Behind the clock of a household robot, 30 small lamps sit on a circuit board, and each must light only its own bar or dot. The part stands on the board and reaches a diffusing film 5.4 mm above it, inside an opening of 15.8 × 41.0 mm with 1 mm corners. One short side of the opening has a notch in its middle, 6 mm wide and 0.5 mm deep, for the vestige of the part's gate. From the opening's centre, the four digits' centres lie at 6.2 and 15.4 mm to either side; each digit has seven bars on a figure 11.6 mm high and 6 mm wide between bar centres, and two colon dots lie 2.6 mm above and below the centre. It bears no load; 60,000 are needed a year.

Thirty separate lights in so small a block call for thin walls that still stop light. I mould it in opaque white ABS, which reflects inside each cell and needs no coating.

The block is 15.6 × 40.8 mm and 5.4 mm high, so it fills the height from board to film and light can't creep over the walls. Each lamp gets a through cell 4.2 mm long and 1.5 mm wide. The cells have pointed ends, so where two bars meet at a corner their slanted ends run parallel and leave a wall of 1.2 mm.

Eight more openings, 2 × 2.2 mm, lie in the loops of the digits. They take out what would be thick lumps and leave walls of about 1.15 mm round them. Cells and outside have 0.6 degrees of draft. The gate is at the middle of a short side, at the film's end, where the opening's notch takes its vestige; elsewhere the gap round the block is only 0.1 mm.

The part in build123d (millimetres):

```python
"""Digit reflector. It stands on the display board and gives each lamp of the clock a cell of its own.

The board's face is at z = -8.5 and the film at z = -3.1. x runs along the digits' height and y along their row, from the opening's centre.
"""

from build123d import *

DRAFT = 1
TALL_DRAFT = 0.6
SIDES = (-1, 1)  # left, right
DIGITS = (-15.4, -6.2, 6.2, 15.4)
DIGIT_W = 6
DIGIT_H = 11.6
MASK_Z = -2.85
DISPLAY_BOARD_Z = -9.7
DISPLAY_BOARD_T = 1.2
REFLECTOR, CELL, DIFFUSER_T = (15.6, 40.8), (4.2, 1.5), 0.25
ADD = Mode.ADD
CUT = Mode.SUBTRACT


def poly(*points, r=0):
    face = Face(Wire.make_polygon([(*p, 0) for p in points]))
    return face.fillet_2d(r, face.vertices()) if r else face


def oblong(x0, x1, y0, y1, r=0):
    return poly((x0, y0), (x1, y0), (x1, y1), (x0, y1), r=r)


def pad(w, h, at=(0, 0), r=0):
    return oblong(at[0] - w / 2, at[0] + w / 2, at[1] - h / 2, at[1] + h / 2, r)


def faces_of(outline):
    return [f for o in (outline if isinstance(outline, list) else [outline]) for f in o.faces()]


def prism(outline, z0, z1, draft=DRAFT):
    """Solids from z0 to z1 that narrow toward z1; with a negative draft they widen."""
    solids = [Solid.extrude(Pos(0, 0, z0) * f, (0, 0, z1 - z0)) for f in faces_of(outline)]
    neutral = Plane((0, 0, z0), z_dir=(0, 0, z1 - z0))
    return [s.draft([f for f in s.faces() if abs(f.normal_at().Z) < 0.5], neutral, draft) if draft else s for s in solids]


def rise(outline, z0, z1, draft=DRAFT, mode=ADD):
    """Extrudes the outline in the part that is being built."""
    add(prism(outline, z0, z1, draft), mode=mode)


def sink(outline, z0, z1, draft=DRAFT):
    """A pocket with its mouth at z0."""
    rise(outline, z0, z1, draft, CUT)


SEGMENTS = [(x * DIGIT_H / 2, y + t * DIGIT_W / 2, t == 0) for y in DIGITS for x, t in ((-1, 0), (0, 0), (1, 0), (-0.5, -1), (-0.5, 1), (0.5, -1), (0.5, 1))]
COLON = [(s * 2.6, 0) for s in SIDES]

low, top, (long, wide) = DISPLAY_BOARD_Z + DISPLAY_BOARD_T, MASK_Z - DIFFUSER_T, (v / 2 for v in CELL)
cell = poly((-long, 0), (wide - long, -wide), (long - wide, -wide), (long, 0), (long - wide, wide), (wide - long, wide))
cells = [Pos(x, y) * Rot(0, 0, 90 * flat) * cell for x, y, flat in SEGMENTS] + [Pos(*p) * cell for p in COLON]
with BuildPart() as reflector:
    rise(pad(*REFLECTOR, r=1), top, low, TALL_DRAFT)
    sink(cells + [pad(2, 2.2, (s * DIGIT_H / 4, y), 0.5) for y in DIGITS for s in SIDES], top, low, TALL_DRAFT)

result = reflector.part
```
